Twelve coils, one a tooth, drive a 750 W servo motor; four in series form a phase. Design one coil. Yearly need: 360,000.

Datum: core front z = 0, x radial from the shaft axis, y across the tooth.

- The insulated tooth is 7.1 mm wide and runs from z -1.2 to 46.2. Coil walls stand at x 24.85 and 33.63; inside the slots the room ends at x 32.75.
- Neighbouring coils lie beyond planes through the axis at ±15°.
- Useful flux is 0.386 mWb a turn; link at least 12.5 mWb.
- Resistance: 0.15 ohm at most at 20 °C. Current: 4.7 A continuous, 16.9 A peak.
- Both ends rise at the rear into 1 mm holes of a board at z 50.9 to 52.5: one at (33.1, 0), one at (30.5, 7.5). They are soldered on its rear face.
- Resin fills the gaps afterwards.

Flux sets the turns: 33 x 0.386 = 12.7 mWb, while 32 would give 12.4. Resistance sets the wire. At a mean turn of about 120 mm, 0.8 mm copper has 0.14 ohm, and 0.75 mm would exceed 0.15.

The wire is 0.855 mm over its enamel and is wound under tension straight on to the insulated tooth at a pitch of 0.86 mm. Bends have a 1.55 mm centreline radius.

The slot narrows toward the shaft, so the five layers are stepped: 9, 9, 7, 7 and 3 lanes, counted from the yoke. The outer layers keep about 0.2 mm from the 15° plane. An eighth lane in the fourth layer would cross it.

Winding starts and ends near the yoke, where the board's holes are. Both leads stand 0.4 mm proud of the board for soldering.

The model, in build123d:

```python
"""Stator coil."""

import math
from build123d import *

STACK_L = 45
CAP_H = 5.9
CAP_FLOOR = 1.2
WIRE_D, WIRE_PITCH, WIRE_BEND, LANES = 0.8, 0.86, 1.55, (9, 9, 7, 7, 3)
COIL_X, COIL_W, COIL_L = 32.67, 7.2, STACK_L + 2 * CAP_FLOOR  # yoke side and window of a coil
START_LEAD = (COIL_X + WIRE_PITCH / 2, 0)
END_LEAD = (COIL_X - (LANES[-1] - 0.5) * WIRE_PITCH, COIL_W / 2 + (len(LANES) - 0.5) * WIRE_PITCH)
BOARD_T = 1.6
LEAD_TOP = STACK_L + CAP_H + BOARD_T + 0.4


def polar(radius, angle):
    return radius * math.cos(math.radians(angle)), radius * math.sin(math.radians(angle))


def coil_corners():
    """The wire's way from lead to lead, down one flank of the tooth and up the other: (lane's x after the corner, y, z).
    One layer changes lanes at the rear and the next at the front."""
    runs = []
    for layer, lanes in enumerate(LANES):
        row = [(layer, lane, side) for lane in range(lanes) for side in (-1, 1)]
        runs += (row[::-1] if layer % 2 else row)[bool(layer):]
    corners = [(*START_LEAD, LEAD_TOP)]
    for layer, lane, side in runs:
        build = (layer + 0.5) * WIRE_PITCH
        head = STACK_L / 2 - side * (COIL_L / 2 + build)
        corners += [(*corners[-1][:2], head), (COIL_X - (lane + 0.5) * WIRE_PITCH, side * (COIL_W / 2 + build), head)]
    return [Vector(corner) for corner in (*corners, (*END_LEAD, LEAD_TOP))]


def section(centre, way):
    return Wire.make_circle(WIRE_D / 2, Plane(centre, x_dir=(1, 0, 0), z_dir=way))

corners = coil_corners()
ways = [Vector(0, b.Y - a.Y, b.Z - a.Z).normalized() for a, b in zip(corners, corners[1:])]
skin, reached = [Face(section(corners[0], ways[0])), Face(section(corners[-1], ways[-1]))], corners[0]
for corner, way_in, way_out in zip(corners[1:], ways, ways[1:]):
    shift = Vector(corner.X - reached.X, 0, 0)
    entry = corner - shift - way_in * WIRE_BEND
    centre = entry + way_out * WIRE_BEND
    skin.append(Face.extrude(section(reached, way_in).edge(), entry - reached))
    if shift.length > 0.01:
        steps = [(k / 6, *polar(1, 15 * k)) for k in range(7)]
        skin += Shell.make_loft([section(centre + (way_in * s - way_out * c) * WIRE_BEND + shift * f, way_in * c + way_out * s)
                                 for f, c, s in steps]).faces()
    else:
        skin.append(Face.revolve(section(entry, way_in).edge(), 90, Axis(centre, way_in.cross(way_out))))
    reached = corner + way_out * WIRE_BEND
skin.append(Face.extrude(section(reached, ways[-1]).edge(), corners[-1] - reached))
with BuildPart() as part:
    add(Solid(Shell(skin)), clean=False)

result = part.part
```
